Lever handles on a door lock sag unless something turns their hub back. This spring must hold them up with at least 0.4 N m and add no more than 1.8 N m when the hub has turned its full 43.9°. It surrounds a hub 16.8 mm across, between the hub's arm, 9.4 mm off the door, and a rim 22.8 mm off it. It works between a fixed post, 7 mm across and 18.97 mm from the hub's axis, and a peg on the hub, 3.6 mm across and 15.5 mm from the axis, which ends 12.2 mm off the door. At rest the peg stands 62.3° from the post, and the handle turns it toward the post, anticlockwise seen from the room. The post spans the whole depth. The latch's parts come within 12.4 mm of the hub's axis. The lock is greased once and made 60,000 times a year.

A torsion coil fits the ring-shaped room and needs no seat of its own. I wind it left-handed from 2.2 mm spring steel wire. Fitted, with the handle at rest, it has a mean diameter of 21 mm and 4.64 turns, and the program draws it so. It must be wound 47° short of that, with 4.51 turns and a mean diameter of 21.6 mm, or it gives no moment at rest.

Its rate is 206,000 × 2.2⁴ / (64 × 21 × 4.64), about 775 N mm per radian. Wound up 47° when fitted, it gives 0.63 N m at rest and 1.23 N m at full turn. Bending stress is then about 1,170 MPa.

Winding up shrinks the coil. Its bore falls from 18.8 to about 18.3 mm, still 1.5 mm larger than the hub. A pitch of 2.35 mm leaves gaps that take the extra 0.12 turn, and the coil fills 13.1 of the 13.4 mm of depth.

The two legs are straight and tangential. The one on the peg lies at the low end of the coil, because the peg is short. They run 2 and 3 mm past their contacts, so neither slips off as it slides.

The part in CadQuery (millimetres):

```python
"""Follower spring, drawn as fitted with the handle at rest, not as wound. The follower is the hub.

The origin is on the hub's axis, 10.7 mm off the door, at the middle of the wire's low end.
Z points away from the door, and X to the root of the peg's leg.
"""

from math import acos, asin, atan2, cos, degrees, hypot, radians, sin, sqrt
import cadquery as cq

PILLAR_D = 6
LATCH_PILLAR = (11, 101)
POST = (-18, 75.5)
POST_D = 7
FOLLOWER_Y = 81.5
ARM_R = 19.5
PEG_D = 5
SPRING_PEG_R = 15.5
SPRING_PEG_D = 3.6
LATCH_OUT = 14.5
FOLLOWER_COIL = (2.2, 10.5, 2.35)
FOLLOWER_TURNS = 4


def polar(r, angle):
    return r * cos(radians(angle)), r * sin(radians(angle))


def bearing(x, y, axis=(0, FOLLOWER_Y)):
    """Distance and direction of a point from an axis, usually the follower's."""
    return hypot(x - axis[0], y - axis[1]), degrees(atan2(y - axis[1], x - axis[0])) % 360


def leg_on(distance, d):
    """Angle from a leg's root on the follower spring to the pin of diameter d that it presses on, and its length to there."""
    reach = FOLLOWER_COIL[1] + (FOLLOWER_COIL[0] + d) / 2
    return degrees(acos(reach / distance)), sqrt(distance**2 - reach**2)


(PILLAR_R, PILLAR_ANGLE), (POST_R, POST_ANGLE) = bearing(*LATCH_PILLAR), bearing(*POST)
ARM_REST = PILLAR_ANGLE + degrees(acos((PILLAR_R**2 + ARM_R**2 - ((PILLAR_D + PEG_D) / 2) ** 2) / (2 * PILLAR_R * ARM_R)))
PEG_X = polar(ARM_R, ARM_REST)[0]
HANDLE_TURN = degrees(acos((PEG_X - LATCH_OUT) / ARM_R)) - ARM_REST
LOBE_REST = POST_ANGLE - degrees(asin((POST_D + PEG_D) / 2 / POST_R)) - HANDLE_TURN
(FIXED_ANGLE, FIXED_LEG), (MOVING_ANGLE, MOVING_LEG) = leg_on(POST_R, POST_D), leg_on(SPRING_PEG_R, SPRING_PEG_D)
FOLLOWER_START = LOBE_REST - MOVING_ANGLE
FOLLOWER_SPRING = (FOLLOWER_COIL, FOLLOWER_TURNS * 360 + (FOLLOWER_START - POST_ANGLE - FIXED_ANGLE) % 360, MOVING_LEG + 2, FIXED_LEG + 3)


def torsion_spring(coil, angle, first, second):
    """A right-hand coil that rises from +X through angle, with two straight legs."""
    wire, radius, pitch = coil
    way = cq.Vector(*polar(1, angle + 90))
    turns = cq.Wire.makeHelix(pitch, pitch * angle / 360, radius).Edges()[0]
    start, end = turns.startPoint(), turns.endPoint()
    path = cq.Wire.assembleEdges(
        [
            cq.Edge.makeLine(cq.Vector(radius, -first, 0), start),
            turns,
            cq.Edge.makeLine(end, end + way * second),
        ]
    )
    return (
        cq.Workplane(cq.Plane(origin=(radius, -first, 0), normal=(0, 1, 0)))
        .circle(wire / 2)
        .sweep(path, transition="transformed")
    )


result = torsion_spring(*FOLLOWER_SPRING).mirror("XZ")
```
